A T-tailed aeroplane carries its pivoting tailplane on a metal bracket. This rib closes the top of the fin beneath that bracket.

Datum: the fin's leading edge, x aft, y from the centre plane.
- The fin's half width is 25 mm at x = 46, 34 at 101, 39 at 175, 41 at 267, 38 at 368 and 34 at 435, where a closing web stands.
- A 2 mm nose shell wraps the front 74 mm or so and must lie flush.
- Upright carbon tubes pass at x = 110 (40 mm) and x = 410 (25 mm).
- The bracket's flat foot is bonded on top, from x = 82 to 432.
- A lead in a 10 mm grommet passes at x = 142, y = 17.
- The tailplane brings 50 N up or down and 5 N·m in pitch.
- -70 °C; two a year; light, as it sits at the far end of the aircraft.

The bracket's foot needs a flat, hard face to bond to, and the rib must pass its load into two tubes. Plywood of 3 mm does both and is laser-cut from sheet. The pitching moment becomes 5 / 0.3 = 17 N up at one tube and down at the other. Even if the whole 50 N came on the same tube, that would make 67 N. The glue line round the thinner tube has π × 25 × 3 = 236 mm², so it bears 0.3 N/mm², which is little.

The holes are 40.3 and 25.3 mm, leaving 0.15 mm a side for glue. The front edge steps in 2.1 mm for the nose shell, and the rear is cut square against the web.

One opening, about 224 × 45 mm, saves weight between the tubes, with rims of at least 15 mm. It starts 12 mm behind the lead's hole, so that hole keeps wood all round: 11 mm towards the front tube and 15 mm towards the skin.

The model, in CadQuery:

```python
"""Fin top rib. X runs forward from the fin's leading edge, so the brief's x is -X here. Z = 0 is the middle of the thickness."""

import math
import cadquery as cq

GLUE = 0.1
SEAT = 0.15
BLEND, BLEND_MOST = 0.42, 45  # share of its shorter side that rounds each corner of a wing section, and the longest such stretch
NOSE_T = 2
STRONG_T = 3
RIB_STRUT = 9
TAIL_SIDE = [(100, 0.1), (40, 4.2), (29, 4.5), (19, 4.3), (11, 3.7), (5, 2.8)]
TAIL_FOIL = [*TAIL_SIDE, (0, 1.3), (0, -1.3), *((u, -v) for u, v in TAIL_SIDE[::-1])]
TAIL_NOSE = (4.5, 8.5)
REAR_SPAR = (25, 0.5)
FIXED_TUBE_X = 35
FLAP_NOSE_R = 6
FIXED_EDGE = FLAP_NOSE_R + 1
FIXED_WEB_T = 3
FIN_X = -5530
FIN_CHORD = 920
RUDDER_CHORD = 475
RUDDER_X = FIN_X - FIN_CHORD + RUDDER_CHORD
POST, POST_X = (40, 0.8), -5640
LEAD_HOLE = (-5672, -17, 10)


def foil(shape, chord):
    """A wing section: its corners, and how far the arc at each reaches along the sides."""
    corners = [cq.Vector(-chord * u / 100, chord * v / 100) for u, v in shape]
    sides = [(b - a).Length for a, b in zip(corners, corners[1:])]
    return corners, [0, *(min(BLEND * p, BLEND * q, BLEND_MOST) for p, q in zip(sides, sides[1:])), 0]


FIN_SECTION = foil(TAIL_FOIL, FIN_CHORD)


def contour(section, start, stop, depth):
    """The ends of the straights of a section between two places, moved inward by depth."""
    corners, reach = section
    points = []
    for k in range(int(start), math.ceil(stop)):
        a, b = corners[k : k + 2]
        along = (b - a).normalized()
        inward = cq.Vector(along.y, -along.x) * depth
        points.append((a + (b - a) * (start - k) if k <= start else a + along * reach[k]) + inward)
        points.append((a + (b - a) * (stop - k) if k + 1 >= stop else b - along * reach[k + 1]) + inward)
    return points


def heights(section, x):
    """The lower and the upper surface at x."""
    found = [a.y + (b.y - a.y) * (x - a.x) / (b.x - a.x) for a, b in zip(section[0], section[0][1:]) if min(a.x, b.x) <= x < max(a.x, b.x)]
    return min(found), max(found)


def trace(sketch, points):
    """Straights joined by tangent arcs, drawn on from the first point."""
    for k in range(0, len(points), 2):
        if k:
            sketch = sketch.tangentArcPoint((points[k].x, points[k].y), relative=False)
        sketch = sketch.lineTo(points[k + 1].x, points[k + 1].y)
    return sketch


def band(section, places, top, under, thickness):
    """A strip along a section, between two depths below its surface."""
    outer, inner = contour(section, *places, top), contour(section, *places, under)[::-1]
    strip = cq.Workplane("XY", origin=(0, 0, -thickness / 2)).moveTo(outer[0].x, outer[0].y)
    strip = trace(strip, outer).lineTo(inner[0].x, inner[0].y)
    return trace(strip, inner).close().extrude(thickness)


def window(points, thickness, radius=4):
    """An opening in a truss whose struts have these middle lines."""
    return (
        cq.Workplane("XY", origin=(0, 0, -thickness / 2))
        .polyline(points)
        .close()
        .offset2D(-RIB_STRUT / 2, "intersection")
        .extrude(thickness)
        .edges("|Z")
        .fillet(radius)
    )


def seat(size):
    """The hole that a tube is bonded in."""
    return size[0] + 2 * SEAT


thickness = STRONG_T
post, spar = POST_X - FIN_X, RUDDER_X + FIXED_TUBE_X - FIN_X
rear = RUDDER_X + FIXED_EDGE + FIXED_WEB_T + GLUE - FIN_X
holes = [(post, 0, seat(POST)), (spar, 0, seat(REAR_SPAR)), (LEAD_HOLE[0] - FIN_X, -LEAD_HOLE[1], LEAD_HOLE[2])]

# the whole section, stepped for the nose shell and square at rear
edge = contour(FIN_SECTION, 0, len(FIN_SECTION[0]) - 1, 0)
rib = cq.Workplane("XY", origin=(0, 0, -thickness / 2)).moveTo(edge[0].x, edge[0].y)
rib = trace(rib, edge).close().extrude(thickness)
rib = rib.cut(band(FIN_SECTION, (TAIL_NOSE[0] - 0.01, TAIL_NOSE[1] + 0.01), -1, NOSE_T + GLUE, thickness))
rib = rib.cut(cq.Workplane("XY").box(FIN_CHORD, FIN_CHORD, 2 * thickness).translate((rear - FIN_CHORD / 2, 0, 0)))

# a single four-sided opening between the post and the spar
rim = 15
front, back = post - 45, spar + 22
(front_low, front_high), (back_low, back_high) = heights(FIN_SECTION, front), heights(FIN_SECTION, back)
inset = rim - RIB_STRUT / 2
opening = [(front, front_low + inset), (front, front_high - inset), (back, back_high - inset), (back, back_low + inset)]
rib = rib.cut(window(opening, thickness))

# round holes (x, y, diameter)
for x, y, d in holes:
    rib = rib.cut(cq.Workplane("XY", origin=(x, y, -thickness)).circle(d / 2).extrude(2 * thickness))

result = rib
```
